A 3 kW servo motor hangs shaft-down over a large gear and turns a robot on its base. Design the pinion on its shaft.

Distances run from the motor's mounting face along the shaft:

- The shaft is 22 mm in diameter, from a 26 mm shoulder at 10 mm to its tip at 47 mm, with a 6 mm parallel key and an M8 thread in its end.
- The large gear has 96 teeth, module 2, 20°, at a centre distance of 125 mm. Its teeth span 28 to 52 mm.
- Motor and pinion are lowered together through a 72 mm opening. The floor of the gear room is at 58 mm, and whatever holds the pinion must fit above it.
- Peak torque 28.7 N m in both directions, up to 3,000 rpm, in grease.
- 400 a year.

With 96 teeth on the other gear, 125 mm leaves 29 for this one. Its 62 mm tip circle passes the 72 mm opening with 5 mm all round.

The teeth run from 27 to 48 mm and share 20 mm with the large gear. Between them and the shaft's shoulder a 40 mm hub fills the gap, so the pinion seats on the shoulder itself. It ends 1 mm beyond the shaft, which lets an end washer clamp it. A 3 mm washer and an M8 button head finish at about 55 mm, short of the floor.

The key carries the torque: 28.7 / 0.011 = 2.6 kN on about 27 × 2.5 mm, or 39 MPa. Over the keyway the hub still has 6 mm of metal.

I use 16MnCr5, hobbed and case-hardened for wear, with the keyway broached and the bore ground last.

The part in CadQuery (millimetres):

```python
"""J1 pinion."""

import math
import cadquery as cq

LEAD = 0.5

# Motor shaft
SHAFT, COLLAR, KEY = 22, 10, 6
KEYWAY_DEPTH = {6: 2.8, 5: 2.3}  # DIN 6885

# Gear
MODULE, TEETH, START, END = 2, 29, 27, 48
TIP = MODULE * (TEETH + 2)
HUB = 40
BACKLASH, GEAR_CORNER = 0.08, 1.2


def polar(r, angle):
    return r * math.cos(math.radians(angle)), r * math.sin(math.radians(angle))


def gear_outline(sketch, m, z):
    """Involute teeth, 20 degrees, with a tooth on +x."""
    base, root, tip = m * z / 2 * math.cos(math.radians(20)), m * (z / 2 - 1.25), m * (z + 2) / 2

    def half(r):
        a = math.acos(base / max(r, base))
        return math.degrees((math.pi / 2 - BACKLASH / m) / z + math.tan(math.radians(20)) - math.radians(20) - math.tan(a) + a)

    low = max(base, root + 0.3 * m)
    radii = [low + (tip - low) * k / 4 for k in range(5)]
    pitch, foot = 360 / z, half(radii[0]) + math.degrees(0.2 * m / root)
    sketch = sketch.moveTo(*polar(root, -foot))
    for at in (k * pitch for k in range(z)):
        up, down = ([polar(r, at + way * half(r)) for r in radii] for way in (-1, 1))
        sketch = (
            sketch.lineTo(*up[0])
            .spline(up[1:], includeCurrent=True)
            .threePointArc(polar(tip, at), down[-1])
            .spline(down[-2::-1], includeCurrent=True)
            .lineTo(*polar(root, at + foot))
            .threePointArc(polar(root, at + pitch / 2), polar(root, at + pitch - foot))
        )
    return sketch.close()


# Hub, gear rim and bore, each standing edge broken
blank = (
    cq.Workplane("XZ")
    .polyline([
        (HUB / 2 - LEAD, COLLAR),
        (HUB / 2, COLLAR + LEAD),
        (HUB / 2, START),
        (TIP / 2 - LEAD, START),
        (TIP / 2, START + LEAD),
        (TIP / 2, END - LEAD),
        (TIP / 2 - LEAD, END),
        (SHAFT / 2 + LEAD, END),
        (SHAFT / 2, END - LEAD),
        (SHAFT / 2, COLLAR + LEAD),
        (SHAFT / 2 + LEAD, COLLAR),
    ])
    .close()
    .revolve(360, (0, 0, 0), (0, 1, 0))
)

# The crease between hub and gear
blank = blank.edges(
    cq.selectors.BoxSelector(
        (-HUB / 2 - 1, -HUB / 2 - 1, START - 0.1),
        (HUB / 2 + 1, HUB / 2 + 1, START + 0.1),
        boundingbox=True,
    )
).fillet(GEAR_CORNER)

tooth_spaces = gear_outline(
    cq.Workplane("XY", origin=(0, 0, START)).circle(TIP / 2 + 1), MODULE, TEETH
).extrude(END - START)

keyway_top = SHAFT / 2 + KEYWAY_DEPTH[KEY]
keyway = cq.Workplane("XY").box(keyway_top, KEY + 0.02, END, centered=(False, True, False))

result = blank.cut(tooth_spaces).cut(keyway)
```
